Shin of a walking robot's left leg, with a sensing toe in its end.

Datum: middle of the knee axis, which is z; y runs down the shin, x forward.
- Knee: a 4.5 mm steel spacer in a slot 5.8 mm wide. The slot's end wall lies 6.6 mm from the axis. At rest the shin leans 15° forward of the thigh's line. From there it folds 60° backward, and the wall must stop it at both ends.
- Spring: at rest it hooks on 14 mm ahead of the axis and 10 mm hipward, measured along the thigh. It lies at z -1.4 and pulls along the thigh with 4.3 N.
- Toe: 6 mm wide, on a 2 mm pin at y 53, z 0. Its tail reaches back to y 31, its top lies at z 5.2, and it needs a floor at z 0.2.
- Toe spring: 3 mm thick, at y 38.6, from z -1.6 up.
- Cover: 12 mm wide, on z 5.2, with M2 screws at y 22 and 44.
- Foot, at y 74: 8.6 N along z, 6 N forward.
- Floors are gritty. Ten a year.

The toe needs a channel open at the top, so the shin is printed in PLA with that channel upward. The bending from the foot then runs along the layers.

The knee end is a tongue 5.6 mm thick, which leaves 0.1 mm on each side in the slot. At the drilled 4.65 mm bore it bears 8.6 x 74 = 636 N mm. The tongue is 16.5 mm wide there, which leaves 11.8 mm beside the bore: about 10 MPa, the highest stress in the part. Two noses on the tongue meet the slot's end wall, one with the knee straight and one with it folded. The straight one takes the forward push: with the spring's share about 96 N on 3.5 x 5.6 mm, or 5 MPa. A flat ear carries the spring's eye.

The housing is 12 mm wide round a 6.4 mm channel. Under the pin the channel is open, so that grit falls out. A rib at y 17.8 locates the cover, and hexagon pockets underneath hold the M2 nuts. The pin is glued into a drilled 2.05 mm hole.

CAD program (build123d, mm):

```python
"""Left lower leg. Origin on the knee axis, which is z. One nose of the tongue stops the knee straight, the other folded."""

import math
from build123d import *

KNEE_FOLD = 60
FIT = 0.2  # a printed seat, each side
LEAD = 0.4  # lead-in chamfers
M2_CLEAR = 2.4
M2_NUT_AF = 4
NUT_SUNK = 1.4  # a hexagon pocket this deep keeps a nut from turning
SLEEVE_D = 4.5
RUNNING = 0.15
GLUED = 0.05
PIVOT_BORE = SLEEVE_D + RUNNING
LEG_T = 8
LEG_W = 8
THIGH = 42
KNEE_RAKE = 15
TONGUE_T, KNEE_R, KNEE_STOP, KNEE_FRONT = 5.6, 6, 6.6, 7
KNEE_X = KNEE_R - LEG_T / 2
HOOK_X = KNEE_X + 14
HOOK_LOWER = 32
HOOK_R = 2.6
HOOK_D = 2
HOOK_T = TONGUE_T / 2
FOOT_START = 18
FOOT_END = 58
FOOT_W = 12
FOOT_FLOOR, FOOT_TOP, COVER_T = 0.2, 5.2, 3
FOOT_SCREWS = (22, 44)
TOE_START, TOE_PIVOT, TOE_W, TOE_BOSS_R, TOE_PIN_D = 31, 53, 6, 2.6, 2
TOE_SPRING_Y, TOE_SPRING_Z = 38.6, -1.6
TOE_SPRING = {"outer": 3, "wire": 0.2, "active_coils": 5, "free_length": 8, "fitted_length": 5.6}


def cos(degrees):
    return math.cos(math.radians(degrees))


def sin(degrees):
    return math.sin(math.radians(degrees))


def turned(points, degrees):
    return [(x * cos(degrees) - y * sin(degrees), x * sin(degrees) + y * cos(degrees)) for x, y in points]


X = Vector(1, 0, 0)
Z = Vector(0, 0, 1)
CUT = Mode.SUBTRACT
HANGING = (Align.CENTER, Align.CENTER, Align.MAX)


def facing(point, normal):
    """A place on a face, with z out of it."""
    return Plane(origin=point, z_dir=normal).location


def block(xs, ys, zs, mode=Mode.ADD):
    with Locations((min(xs), min(ys), min(zs))):
        Box(*(max(v) - min(v) for v in (xs, ys, zs)), align=Align.MIN, mode=mode)


def bores(points, normal, d, depth, lead=0):
    """Holes into the face with that normal."""
    with Locations(*[facing(p, normal) for p in points]):
        Cylinder(d / 2, depth, align=HANGING, mode=CUT)
        if lead:
            Cone(d / 2, d / 2 + lead, lead, align=HANGING, mode=CUT)


def nut_place(point, normal):
    """A place on a face; the flats of a nut on an upright face look sideways."""
    return Plane(point, x_dir=Z if abs(normal.Z) < 0.5 else X, z_dir=normal).location


def nut_pockets(points, normal, across, depth=NUT_SUNK):
    """Hexagon pockets with a lead-in."""
    r = (across + FIT) / 2
    with BuildPart() as pocket:
        with BuildSketch():
            RegularPolygon(r, 6, major_radius=False)
        extrude(amount=-depth)
        Cone(r - FIT, r + FIT, 2 * FIT, align=HANGING)
    with Locations(*[nut_place(p, normal) for p in points]):
        add(pocket.part, mode=CUT)


def both_sides(half):
    """A whole outline from its half at +y."""
    return [*half, *[(x, -y) for x, y in reversed(half) if y]]


low = -TONGUE_T / 2
straight = turned([(3.5, -KNEE_STOP), (KNEE_FRONT, -KNEE_STOP)], KNEE_RAKE)
folded = turned([(-KNEE_R, -KNEE_STOP), (-2.5, -KNEE_STOP)], KNEE_RAKE - KNEE_FOLD)
eye, ear_low, ear_high = turned([(HOOK_X - KNEE_X + d, HOOK_LOWER - THIGH + d) for d in (0, -HOOK_R * cos(45), HOOK_R * cos(45))], KNEE_RAKE)
with BuildPart() as leg:
    with BuildSketch(Plane.XY.offset(low)):
        Circle(KNEE_R)
        Polygon((0, 0), *straight, (KNEE_FRONT, 4), (LEG_W / 2 + 1, 12), (-LEG_W / 2 - 1, 12), *folded, align=None)
    extrude(amount=TONGUE_T)
    with BuildSketch(Plane.XY.offset(low)):  # the spring's eye
        Polygon((6, -1), ear_low, ear_high, (6, 6), align=None)
        with Locations(eye):
            Circle(HOOK_R)
            Circle(HOOK_D / 2, mode=CUT)
    extrude(amount=HOOK_T)
    with BuildSketch(Plane.XY.offset(low)):  # shank and foot housing
        half = [(FOOT_END, FOOT_W / 2 - 1), (FOOT_END - 3, FOOT_W / 2), (FOOT_START, FOOT_W / 2), (FOOT_START - 4, LEG_W / 2 + 1),
                (KNEE_R + 2, LEG_W / 2 + 1)]
        Polygon(*turned(both_sides(half), 90), align=None)
    extrude(amount=FOOT_TOP - low)
    block((-LEG_W / 2, LEG_W / 2), (FOOT_START - 3, FOOT_START - FIT), (0, FOOT_TOP + COVER_T))  # locates the cover
    way = TOE_W / 2 + FIT
    with BuildSketch(Plane.XZ.offset(1 - TOE_START)):  # the toe's channel, with a lead-in
        Polygon(*turned(both_sides([(FOOT_TOP, way + LEAD), (FOOT_TOP - LEAD, way), (FOOT_FLOOR, way)]), 90), align=None)
    extrude(amount=TOE_START - 1 - FOOT_END, mode=CUT)
    block((-way, way), (TOE_PIVOT - TOE_BOSS_R - 1, FOOT_END), (low, FOOT_FLOOR), CUT)  # open under the pin, where grit falls out
    bores([(0, TOE_SPRING_Y, FOOT_FLOOR)], Z, TOE_SPRING["outer"] + 2 * FIT, FOOT_FLOOR - TOE_SPRING_Z)
    bores([(FOOT_W / 2, TOE_PIVOT, 0)], X, TOE_PIN_D + GLUED, FOOT_W, FIT)
    bores([(0, 0, -low)], Z, PIVOT_BORE, TONGUE_T, LEAD)
    bores([(0, y, FOOT_TOP) for y in FOOT_SCREWS], Z, M2_CLEAR, FOOT_TOP - low)
    nut_pockets([(0, y, low) for y in FOOT_SCREWS], -Z, M2_NUT_AF)

result = leg.part
```
